- The only handle of a wide, black drawer front in a TV console.
- It stands on the flat front face, datum there. An M4 screw comes through a 4.5 mm hole in the front and stands 8.5 mm out of it.
- Fingers must hook behind it: about 20 mm deep.
- Loads: 200 N straight out when the drawer is tugged against its stop. A 25 kg child may hang on it.
- Room: up to 80 mm in front of the drawer face.
- Indoors, touched every day. It should look like old bronze.
- 300 a year, with no tooling made for it.

At 300 a year with no special tooling, the knob is turned from free-cutting C360 brass bar and tumbled. It gets a bronze finish.

It is 32 mm long, with a domed head 27 mm across. The back of the head stands 21 mm off the drawer and overhangs the neck by 9.5 mm, which gives the fingers their hold.

The stem tapers from 13 mm at the foot to 8 mm under the head, where a 2 mm radius joins them. A 200 N pull on the 8 mm neck is only 4 N/mm². The child's 245 N across the tip, 13 mm beyond the neck, bends it with 245 × 13 / 50 = 64 N/mm², which the brass can take.

The M4 thread is 12 mm deep in a 15 mm hole. The screw engages 8.5 mm, about twice its diameter, and cannot bottom before the knob is tight.

The part in CadQuery (millimetres):

```python
"""Knob."""

import math

import cadquery as cq

KNOB_SCREW = (4, 30)
KNOB_D, KNOB_L, KNOB_DOME, KNOB_RIM = 27, 32, 8, 3
STEM_D, STEM_FOOT_D, STEM_FOOT, STEM_R = 8, 13, 3, 2
KNOB_BACK = KNOB_L - KNOB_DOME - KNOB_RIM
KNOB_THREAD, KNOB_CORE, KNOB_HOLE = 12, 3.3, 15  # M4 x 0.7

rim = (KNOB_D / 2, KNOB_BACK + KNOB_RIM)

# The dome is a spherical cap centred on the axis
dome_r = ((KNOB_D / 2) ** 2 + KNOB_DOME**2) / (2 * KNOB_DOME)
dome_a = math.asin(KNOB_D / 2 / dome_r) / 2
dome_mid = (dome_r * math.sin(dome_a), KNOB_L - dome_r * (1 - math.cos(dome_a)))

stem_mid = (
    STEM_D / 2 + STEM_R * (1 - math.sqrt(0.5)),
    KNOB_BACK - STEM_R * (1 - math.sqrt(0.5)),
)

knob = (
    cq.Workplane("XZ")
    .moveTo(0, KNOB_L)
    .lineTo(0, 0)
    .lineTo(STEM_FOOT_D / 2, 0)
    .lineTo(STEM_FOOT_D / 2, STEM_FOOT)
    .lineTo(STEM_D / 2, KNOB_BACK - STEM_R)
    .threePointArc(stem_mid, (STEM_D / 2 + STEM_R, KNOB_BACK))
    .lineTo(KNOB_D / 2, KNOB_BACK)
    .lineTo(*rim)
    .threePointArc(dome_mid, (0, KNOB_L))
    .close()
    .revolve(360, (0, 0), (0, 1))
    .cut(cq.Workplane("XY").circle(KNOB_SCREW[0] / 2).extrude(KNOB_THREAD))
    .cut(cq.Workplane("XY").circle(KNOB_CORE / 2).extrude(KNOB_HOLE))
)

result = knob
```
